Each stainless side wall of a biosafety cabinet is only 1.5 mm thick where a sash pulley's axle is bolted to its outside, and it needs reinforcing from within at that point. The rope pulls with 75 N on both sides of the pulley, together about 149 N, 28 mm out from the wall, and the axle's M6 bolt must find its thread here. From the bolt's axis, the roof's underside is 11.5 mm above and the wall's front edge 18 mm ahead, leaning back 10 degrees; the inside meets used air and decontamination gas; one design should serve both walls, 4,000 pieces a year.

The pull acts 28 mm outside the wall, so it twists the sheet with 149 x 0.028, about 4.2 N·m. A 3 mm plate welded behind makes the wall 4.5 mm thick there. It is 304 stainless, so that it welds to a stainless liner, and it is simply laser-cut.

Room is short above and in front, so the plate grows the other way: 52 mm down and 70 mm to the rear of the axle, against 10 mm up. Its 62 mm of height spreads the twist over more of the wall. The front edge leans 10 degrees and stays 5 mm behind the wall's edge.

An 8.7 mm hole takes a pressed-in M6 nut, which has more to grip in 3 mm than in the wall itself. Being flat, the same blank fits left and right; only the side from which the nut is pressed in changes.

The model, in build123d:

```python
"""Axle pad. Doubles the wall behind a pulley's axle

x = 0 is the cabinet's back, with the front toward -x, and z = 0 is the level it stands on.
The bolt's axis lies at x = -474.2, z = 1415. The plate is drawn from y = 0 to -3, not at its wall.
"""

from math import cos, radians, tan
from build123d import *

RIGHT, LEFT = SIDES = 1, -1
T = 1.5
PLATE = 3
INNER = 616
WALL = INNER + T
LEAN, TOE = 10, -742  # the liner's front plane, and where it meets the floor
PANE_N = 14
PULLEY_S = 1440
PULLEY_R = 32
ROOF_Z = 1428
AFT = (1, 0, 0)
FRONT = Plane((TOE, 0, 0), x_dir=(0, -1, 0), z_dir=(-1, 0, tan(radians(LEAN))))


def xz(s, n=0):
    point = FRONT.from_local_coords((0, s, n))
    return point.X, point.Z


def at_height(z, n=0):
    return TOE + z * tan(radians(LEAN)) - n / cos(radians(LEAN)), z


def on_side(side, x, z, u=WALL):
    """A place on a side wall, its z pointing out of the cabinet."""
    return Plane((x, -side * u, z), x_dir=AFT, z_dir=(0, -side, 0)).location


PULLEY_AT = xz(PULLEY_S, PANE_N - PULLEY_R)
CLINCH_M6 = 8.7


def plate(plane, t, *corners, mode=Mode.ADD):
    with BuildSketch(plane) as outline:
        Polygon(*corners, align=None)
    extrude(outline.sketch, t, dir=plane.z_dir, mode=mode)


def holes(d, places, reach=6):
    with Locations(*places):
        Cylinder(d / 2, 2 * reach, mode=Mode.SUBTRACT)


low, high = ROOF_Z - 65, ROOF_Z - 2 * T
with BuildPart() as pad:
    plate(Plane.XZ, PLATE, at_height(low, -5), (PULLEY_AT[0] + 70, low), (PULLEY_AT[0] + 70, high), at_height(high, -5))
    holes(CLINCH_M6, [on_side(RIGHT, *PULLEY_AT, 0)])

result = pad.part
```
